- End fitting of a robot's levelling rod, with the pivot in it. Datum: where the pivot axis crosses the rod's axis.
- Rod: carbon tube, 18 x 14 mm, bonded; begins 38.5 mm from the pivot.
- Pivot: two sealed bearings, 10 x 19 x 5 mm, side by side about the datum; they must stay in for life.
- A loose spacer lies against one bearing: flange 16 mm across, 0.3 to 0.9 mm from the bearing's face, then a 14 mm neck. It must not fall out when the pin is drawn.
- Neighbouring faces may stand as near as 7.5 mm on either side.
- Load: 1,020 N, push and pull.
- 320 a year.

At 320 a year this fitting should come mostly from one turning. A ball of 13 mm radius, a 13 mm neck, a collar to match the tube and a solid spigot are all round about the rod's axis, in 7075. Two flats then bring the ball to 14 mm, which leaves 0.5 mm on each side.

The bearings press into a bore from one flat, against a shoulder, and a snap ring keeps them. Beyond the shoulder a rim with a 14.5 mm hole lets the spacer's neck through but not its 16 mm flange, so the bearings shut the spacer in.

The wall round the bearings is 3.5 mm at the middle and thins toward the flats. About 85 mm² carries the pull, at 12 MPa. The spigot is 13.8 mm thick and 35 mm long, so the glue carries only 0.7 MPa.

CAD program (build123d, mm):

```python
"""Link eye."""

from build123d import *

EDGE = 1
SEAT_PRESS = 0.02  # N7, round a bearing's outer ring
GLUE = 0.2
ROD_D, ROD_BORE = 18, 14
ROD_SPIGOT_L = 35
EYE_BEARING, ELBOW_BEARING = (10, 19, 5), (20, 27, 4)  # 6800 and 6704, both 2RS
BOSS_BEARING = (20, 32, 7)
PAIR = EYE_BEARING[2]
EYE_T = 14
LIP = {EYE_BEARING: 16.5, ELBOW_BEARING: 25, BOSS_BEARING: 30.1}  # the bore of a bearing seat's shoulder
KEEPER = (14.5, 0.8)  # an eye's rim, which keeps its spacer in
GROOVE_W = 1.1
GROOVE = {EYE_BEARING: 19.6, ELBOW_BEARING: 27.8, BOSS_BEARING: 33}
BALL_R, NECK_D, NECK_BLEND = 13, 13, 8
NECK_END, COLLAR_START, EYE_L = 24, 32, 38
UP = (Align.CENTER, Align.CENTER, Align.MIN)


def on_face(origin, normal, points):
    """Places on a face; the points lie along the two other axes, in the order x, y, z."""
    across = [axis for axis in (Vector(1, 0, 0), Vector(0, 1, 0), Vector(0, 0, 1)) if not axis.dot(Vector(normal))]
    return [Plane(Vector(normal).normalized() * origin + across[0] * u + across[1] * v, z_dir=normal).location for u, v in points]


def top(z, points):
    return on_face(z, (0, 0, 1), points)


def bottom(z, points):
    return on_face(-z, (0, 0, -1), points)


def rounded(corners):
    """A polygon through corners (x, y) or (x, y, radius)."""
    with BuildSketch() as shape:
        Polygon(*[corner[:2] for corner in corners], align=None)
        for x, y, radius in (corner for corner in corners if len(corner) == 3):
            fillet(shape.vertices().sort_by_distance((x, y, 0))[0], radius)
    return shape.sketch


def turned(corners):
    """A solid of revolution about z, from its half section (r, z)."""
    with BuildPart() as body:
        revolve(Plane.XZ * rounded(corners), Axis.Z)
    return body.part


def bearing_seat(bearing, low, shoulder, groove, high, keeper=None):
    """A bore from z = high down to a shoulder, with a snap ring's groove."""
    r, ring, lip = (bearing[1] - SEAT_PRESS) / 2, GROOVE[bearing] / 2, LIP[bearing] / 2
    rim = [(keeper[0] / 2, low), (keeper[0] / 2, low + keeper[1]), (lip, low + keeper[1])] if keeper else [(lip, low)]
    return turned([(0, low), *rim, (lip, shoulder), (r, shoulder), (r, groove), (ring, groove), (ring, groove + GROOVE_W),
                   (r, groove + GROOVE_W), (r, high - 0.3), (r + 0.3, high), (0, high)])


def eye_seat():
    return bearing_seat(EYE_BEARING, -EYE_T / 2, -PAIR, PAIR, EYE_T / 2, KEEPER)


def spigot_corners(r, start, end):
    return [(r, start), (r, end - EDGE), (r - EDGE, end)]


ROD_SPIGOT_D = ROD_BORE - GLUE


def link_eye_section():
    """The half section (along the rod, radius) of an eye as it is turned."""
    neck, collar, end = NECK_D / 2, ROD_D / 2, EYE_L + ROD_SPIGOT_L
    with BuildSketch() as shape:
        Circle(BALL_R)
        Polygon((0, 0), (end, 0), *[(x, r) for r, x in reversed(spigot_corners(ROD_SPIGOT_D / 2, EYE_L, end))], (EYE_L, collar), (COLLAR_START, collar), (NECK_END, neck), (0, neck), align=None)
        Rectangle(2 * end, BALL_R, align=(Align.CENTER, Align.MAX), mode=Mode.SUBTRACT)
        fillet(shape.vertices().sort_by_distance((BALL_R, neck, 0))[0], NECK_BLEND)
    return shape.sketch


with BuildPart() as eye:
    revolve(link_eye_section(), Axis.X)
    with Locations(*top(EYE_T / 2, [(0, 0)]), *bottom(-EYE_T / 2, [(0, 0)])):
        Box(2 * NECK_END, 2 * NECK_END, BALL_R, align=UP, mode=Mode.SUBTRACT)
    add(eye_seat(), mode=Mode.SUBTRACT)

result = eye.part
```
